In a mixing valve this part holds the wax element in the blended stream and moves it when the setting is changed. Behind the datum, the rear face of a web with a 5.3 mm hole, it slides 2.5 mm in a 16 mm bore that ends at 10.6 mm, kept watertight by a 12.5 × 2 O-ring which a 24 N spring must be able to push along; a 5.1 mm screw tip in the hole drives it, from 1.5 mm ahead of the datum to 1.0 mm behind. The element's 16 mm rim seats 20.5 to 23 mm behind the datum, with a 13.9 mm crimp 1.5 mm long and a 9.5 mm bulb reaching 13 mm ahead of it, and the blend arrives through a 20.5 mm mouth that starts at 14.1 mm and must pass along the bulb and out ahead of that mouth. The rod pushes with up to 170 N and the water with 173 N; 4,000 a year.

Getting the blend to touch the bulb is the main problem. A baffle 20 mm across sits in the 20.5 mm mouth and leaves 16 mm² round its edge, while the 14 mm bore leaves 83 mm² along the bulb. Water enters by windows behind the baffle and leaves by windows ahead of it.

The piece is turned from phosphor bronze bar, and the windows are milled straight across. They leave bars 6 mm wide, about 12 mm² in all, so 170 N gives 14 MPa.

The body is 15.9 mm across in its 16 mm bore. The O-ring's groove squeezes the ring by only 14%, so that the spring can move it. A 5.1 mm pip, 1.5 mm long, reaches the screw through the web, and 343 N puts 17 MPa on it. The cage's front face meets the web at the hottest setting. A 9.6 mm nest holds the bulb's tip and keeps the rod on the axis.

CAD program (CadQuery, mm):

```python
"""Cage. The origin is on its front face, which lies 0 (hottest) to 2.5 mm (coldest) behind the brief's datum; +z points to the rear."""

import cadquery as cq

CAGE_RING = (12.5, 2)
SQUEEZED = 0.8
SLIDING = 0.86
GLAND_WIDE = 1.35
EDGE = 0.4
GUIDE_D = 16
WEB_T = 3
DOG_D = 5.1
DOG_L = 4
HOTTER, COLDER = 1.2, 1.3  # the screw's travel from the setting that puts the cage's front face 1.2 behind the datum: 35 to 46 C on any rated supply; at the hottest stop the valve's hot-water seal lands at 53 C
CAGE_D, CAGE_L, CAGE_LAND, CAGE_BORE, CAGE_BARS = 15.9, 20.5, 2, 14, 6
BAFFLE_D, CAGE_WINDOWS = 20, ((10.5, 14), (15.5, 19))  # the baffle between the windows all but fills the 20.5 mm mouth, so most of the blend must run along the bulb
NEST_D, NEST_DEEP = 9.6, 13.3  # takes the bulb's tip and keeps the rod on the axis
COLLAR_D = 30.5
PIP_L = WEB_T + HOTTER + COLDER - DOG_L


def gland(ring):
    """Depth of an O-ring's groove from the face that it seals on, and its width."""
    return SQUEEZED * ring[1], GLAND_WIDE * ring[1]


def half_section(points):
    """Half section through (radius, station) points, closed along the axis."""
    ends = [(0, points[-1][1]), (0, points[0][1])]
    return cq.Workplane("XZ").polyline(points + ends).close()


def windows(bars, start, end):
    """Two cuts straight across a sleeve, which leave bars of that width."""
    y = (bars + COLLAR_D) / 2
    return (
        cq.Workplane("XY", origin=(0, 0, start))
        .pushPoints([(0, -y), (0, y)])
        .rect(2 * COLLAR_D, COLLAR_D)
        .extrude(end - start)
    )


def groove(r, z, deep, wide):
    """A groove that starts at z in a face of radius r; a negative depth goes outward."""
    return [(r, z), (r - deep, z), (r - deep, z + wide), (r, z + wide)]


BAFFLE_Z = CAGE_WINDOWS[0][1], CAGE_WINDOWS[1][0]
CAGE_FRONT = [(DOG_D / 2, -PIP_L), (DOG_D / 2, 0), (CAGE_D / 2 - EDGE, 0), (CAGE_D / 2, EDGE), (CAGE_D / 2, BAFFLE_Z[0]), (BAFFLE_D / 2, BAFFLE_Z[0])]
CAGE_BACK = [(BAFFLE_D / 2, BAFFLE_Z[1] - EDGE), (BAFFLE_D / 2 - EDGE, BAFFLE_Z[1]), (CAGE_D / 2, BAFFLE_Z[1]), (CAGE_D / 2, CAGE_L)]
CAGE_GROOVE = groove(GUIDE_D / 2, CAGE_LAND, SLIDING * CAGE_RING[1], gland(CAGE_RING)[1])
CAGE_INSIDE = [(NEST_D / 2, CAGE_L - NEST_DEEP), (NEST_D / 2, CAGE_WINDOWS[0][0]), (CAGE_BORE / 2, CAGE_WINDOWS[0][0]), (CAGE_BORE / 2, CAGE_L)]

AXIS = (0, 0, 0), (0, 1, 0)

cage = (
    half_section(CAGE_FRONT + CAGE_BACK).revolve(360, *AXIS)
    .cut(half_section(CAGE_INSIDE).revolve(360, *AXIS))
    .cut(cq.Workplane("XZ").polyline(CAGE_GROOVE).close().revolve(360, *AXIS))
)
for window in CAGE_WINDOWS:
    cage = cage.cut(windows(CAGE_BARS, *window))

result = cage
```
